We need 400 bearing housings a year for a screw lift. Each holds a back-to-back pair of 25 × 47 × 12 mm angular-contact bearings, stacked on a vertical axis, for a turning ball nut. Axial load is 1.6 kN, up or down.

Take the top of the supporting plate as zero. The plate is 12 mm thick with a 56 mm hole, and four M5 threads on a 70 mm circle. The bearing stack runs from +5.8 down to −18.2. A 2 mm retainer with a 42 mm bore closes the top, held by the same M5 screws. The nut's 48 mm head turns at +9.8, so housing and retainer must stay below it.

Under the bearings, a 38 mm lock nut turns with the shaft. A guide bushing's 54 mm flange sits 75 mm away, centre to centre. The place is dry and indoors.

The 24 mm bearing stack is deeper than the 12 mm plate, so the housing is a flanged sleeve that hangs through the hole. I turn it from C45, which expands like the bearing rings. The bearing seat is bored with the spigot held in soft jaws, which keeps the two concentric.

The flange is 82 mm across and 6 mm thick. It leaves 7 mm to the bushing's flange, and with the retainer it ends at +8, 1.8 mm below the turning head.

The seat is 47 H7 and 24.2 mm deep, so the retainer doesn't squeeze the bearings. A 3.8 mm lip below has a bore of 42 mm: it supports the outer ring and clears the lock nut by 2 mm all round. At 1.6 kN the ring presses on it with 4.6 MPa.

The spigot is 0.03 mm under 56 mm, so it centres in the plate but still comes out by hand.

CAD program (FreeCAD, mm):

```python
"""Nut housing."""

import FreeCAD as App
import Part
from FreeCAD import Vector
from math import cos, radians, sin

FLOAT = 0.2
SLIP = 0.03
NUT_BEARING = (25, 47, 12)  # 7005
HOUSING_D, HOUSING_L, HOUSING_FLANGE_D, HOUSING_FLANGE_T, HOUSING_PCD, HOUSING_LIP_D = 56, 22, 82, 6, 70, 42
CLEAR = {3: 3.4, 4: 4.5, 5: 5.5, 6: 6.6, 8: 9}


def polar(r, angle):
    return r * cos(radians(angle)), r * sin(radians(angle))


def ring(r, count, start=45, z=0):
    return [Vector(*polar(r, start + 360 * k / count), z) for k in range(count)]


def turned(*points):
    """The half section of a round piece, from (radius, z) points."""
    corners = [Vector(x, 0, z) for x, z in points]
    return Part.Face(Part.makePolygon(corners + corners[:1]))


HOUSING_FLOOR = HOUSING_FLANGE_T - 2 * NUT_BEARING[2] - FLOAT


def make_nut_housing():
    r, seat, top = (HOUSING_D - SLIP) / 2, NUT_BEARING[1] / 2, HOUSING_FLANGE_T
    section = turned((seat + 0.5, top), (HOUSING_FLANGE_D / 2, top), (HOUSING_FLANGE_D / 2, 0), (r, 0), (r, 1 - HOUSING_L), (r - 1, -HOUSING_L),
                     (HOUSING_LIP_D / 2, -HOUSING_L), (HOUSING_LIP_D / 2, HOUSING_FLOOR), (seat, HOUSING_FLOOR), (seat, top - 0.5))
    body = section.revolve(Vector(0, 0, 0), Vector(0, 0, 1), 360)
    holes = [Part.makeCylinder(CLEAR[5] / 2, HOUSING_FLANGE_T + 2, p)
             for p in ring(HOUSING_PCD / 2, 4, z=-1)]
    return body.cut(holes)


result = make_nut_housing()
Part.show(result)
```
